- A coupling bar in a prosthetic finger: it bends the outer joint as the knuckle turns.
- Datum: the rear pivot, with x to the front pivot, 30.14 mm away. Both are stainless shoulder screws, 2.46 mm in diameter.
- It works in a slot 3.6 mm wide at the front.
- A gear of 7.1 mm radius turns in the same plane. With the finger fully bent, its centre lies at (8.6, 6.8).
- Force along the pivots: up to 200 N, either way.
- A sensor lead, 0.6 mm thick, has to travel along the part and make a loose turn round the front pivot, on one side.
- Slow swinging, through about 105 degrees at most; sweat, little grease.
- 400 a year.

At full bend the gear reaches 0.3 mm past the line between the pivots, so a straight bar would foul it. The bar is therefore bowed by up to 2.8 mm to the other side, which leaves about 0.8 mm between them.

The bow costs bending: 200 N × 2.8 mm on a section 3.2 mm high and 3 thick gives about 110 MPa, plus 21 MPa of direct stress. Nickel silver bears that easily. It also resists sweat and runs on stainless screws without bushes, for which the eyes would have no room.

The outline is laser cut from 3 mm sheet. Both eyes are then drilled and reamed to 2.5 mm in one jig, which fixes their distance.

A groove 1 mm wide and 0.7 deep carries the lead along one face. Round the front eye that face is relieved by 1 mm, where the lead makes its turn.

The model, in CadQuery:

```python
"""Link."""

import math
import cadquery as cq

WIRE_GROOVE_R = 3
LINK_ANCHOR, MIDDLE_JOINT, LINK_EYE = (7.5, 8), (3.5, 31.8), (-9.4, 3.2)  # the eye from the middle joint; the link's arm about that joint is never under 5.7
LINK_T, LINK_W, LINK_EYE_R, LINK_BOW, LINK_BOW_R = 3, 3.2, 2.1, [(5.5, -2.6), (11, -2.8), (20, 0.7)], 6
LINK_GROOVE, LINK_GROOVE_ENDS = (1, 0.7), ((2.8, -1.3), (24, 0.4), (27.6, -1.7))  # width and depth, for the sensor's lead
LOOP_ROOM = (3, 1)
LINK_LENGTH = math.dist(LINK_ANCHOR, (MIDDLE_JOINT[0] + LINK_EYE[0], MIDDLE_JOINT[1] + LINK_EYE[1]))
LINK_PIVOT_D = 2.5


def strip(points, width, radius, height):
    """A band with round ends along a line that bends with that radius."""
    line = cq.Wire.makePolygon([cq.Vector(x, y, 0) for x, y in points]).fillet(radius)
    return (
        cq.Workplane("XY")
        .add(line)
        .toPending()
        .offset2D(width / 2)
        .extrude(height)
        .translate((0, 0, -LINK_T / 2))
    )


LINK_WIRE = [LINK_GROOVE_ENDS[0], *LINK_BOW, *LINK_GROOVE_ENDS[1:]]


def make_link():
    eyes = [(0, 0), (LINK_LENGTH, 0)]
    bottom = cq.Workplane("XY", origin=(0, 0, -LINK_T / 2))
    band = strip([(0, 0), *LINK_BOW, (LINK_LENGTH, 0)], LINK_W, LINK_BOW_R, LINK_T)
    groove = strip(LINK_WIRE, LINK_GROOVE[0], WIRE_GROOVE_R, LINK_GROOVE[1])
    loop_room = bottom.center(LINK_LENGTH, 0).circle(LOOP_ROOM[0]).extrude(LOOP_ROOM[1])
    return (
        band
        .union(bottom.pushPoints(eyes).circle(LINK_EYE_R).extrude(LINK_T))
        .cut(bottom.pushPoints(eyes).circle(LINK_PIVOT_D / 2).extrude(LINK_T))
        .cut(groove)
        .cut(loop_room)
    )


result = make_link()
```
